- Needed: 2,000 a year, one per column lock of a drill press.
- Purpose: slide along a cross bore in the drill head and wedge against the column when a nut pushes it inward.
- Positions are measured along the cross bore from the column's axis.
- Cross bore: 38.1 mm H8, mouth at 55 mm.
- Column: 95.25 mm steel tube at right angles to the bore, axes 59 mm apart. It must not be dented.
- Through the middle: a 15.875 mm stud that must not be bent.
- Opposite: another barrel, whose end comes to 3.5 mm on the other side of the column's axis. The two must not meet.
- Outer end: seats a 28 mm washer at 60 to 65 mm, outside the casting, so that a spanner reaches the nut.
- Push: 15.7 kN, at worst 23.6 kN. Once slack, it must let go unaided at friction up to 0.15.
- Coolant and chips; oiled yearly.

A plain round body suits bar turning, and contact pressure is modest, so free-cutting steel 11SMnPb30 will do. Outside and bore are cut in one chucking. The outside is 38.04 mm, for 0.06 mm least play. The bore is a stock 41/64 inch drill, 0.4 mm clear of the stud.

Length is 59 mm. With the inner end 3.5 mm short of the column's axis, the washer seat falls at 62.5 mm. The outer edge is rounded 3 mm, leaving a 32 mm flat for the washer.

A milled scallop follows the column's radius from 33° to 20°, then runs off on its tangent. At 20° the wedge frees itself up to friction tan 10° = 0.18; a shallower face would stick sooner. About 190 mm² bears. At friction 0.12 the worst push gives a 37 kN contact force, or about 195 MPa.

The run-off costs wall: about 1 mm remains beside the bore's chamfered inner mouth, outside the bearing zone. Tumbling and oil finish it.

CAD program (build123d, mm):

```python
"""Sleeve, standing on its inner end at z = 0; the column's axis lies 3.5 mm below that."""

from build123d import *

INCH = 25.4
CROSS_BORE_D = 1.5 * INCH           # the drill head's 1-1/2 inch H8 cross bore
SLEEVE_PLAY = 0.06
SLEEVE_D = CROSS_BORE_D - SLEEVE_PLAY
SLEEVE_L = 59
SLEEVE_ROUND = 3
EDGE_CHAMFER = 0.5
BORE_D = 41 / 64 * INCH             # drilled clear of the shank
COLUMN_D = 3.75 * INCH              # the scallop fits the 3-3/4 inch column
COLUMN_OFFSET = 59                  # from the stud's axis to the column's
COLUMN_AHEAD = 3.5                  # from the inner end of the sleeve, and of the mirrored far barrel, to the column's axis
GRIP_ANGLE = 20                     # the scallop bears only where it is steeper than this, so that the wedge lets go
RUN_OUT_ANGLE = 36                  # here its arc has left the sleeve
RUN_OFF = 15                        # its straight part falls away from the column, out past the inner end
STANDING = (Align.CENTER, Align.CENTER, Align.MIN)


def rims(piece):
    """A turned piece's circular edges, in groups from the bottom up."""
    return piece.edges().filter_by(GeomType.CIRCLE).group_by(Axis.Z)


def scallop_edges():
    """The scallop as (distance from the axis, height): the column's arc, then its tangent toward the inner end."""
    with BuildLine(mode=Mode.PRIVATE):
        grip = CenterArc((COLUMN_OFFSET, -COLUMN_AHEAD), COLUMN_D / 2, 180 - RUN_OUT_ANGLE, RUN_OUT_ANGLE - GRIP_ANGLE)
        run_off = PolarLine(grip @ 1, RUN_OFF, direction=grip % 1)
    return grip, run_off


with BuildPart() as sleeve:
    Cylinder(SLEEVE_D / 2, SLEEVE_L, align=STANDING)
    fillet(rims(sleeve)[-1], SLEEVE_ROUND)
    chamfer(rims(sleeve)[0], EDGE_CHAMFER)
    Hole(BORE_D / 2)
    chamfer(sleeve.edges(Select.LAST).filter_by(GeomType.CIRCLE), EDGE_CHAMFER)
    grip, run_off = scallop_edges()
    with BuildSketch(Plane.XZ):
        with BuildLine():
            add([grip, run_off])
            Polyline(run_off @ 1, (COLUMN_OFFSET, -COLUMN_AHEAD), grip @ 0)
        make_face()
    extrude(amount=SLEEVE_D, both=True, mode=Mode.SUBTRACT)

result = sleeve.part
```
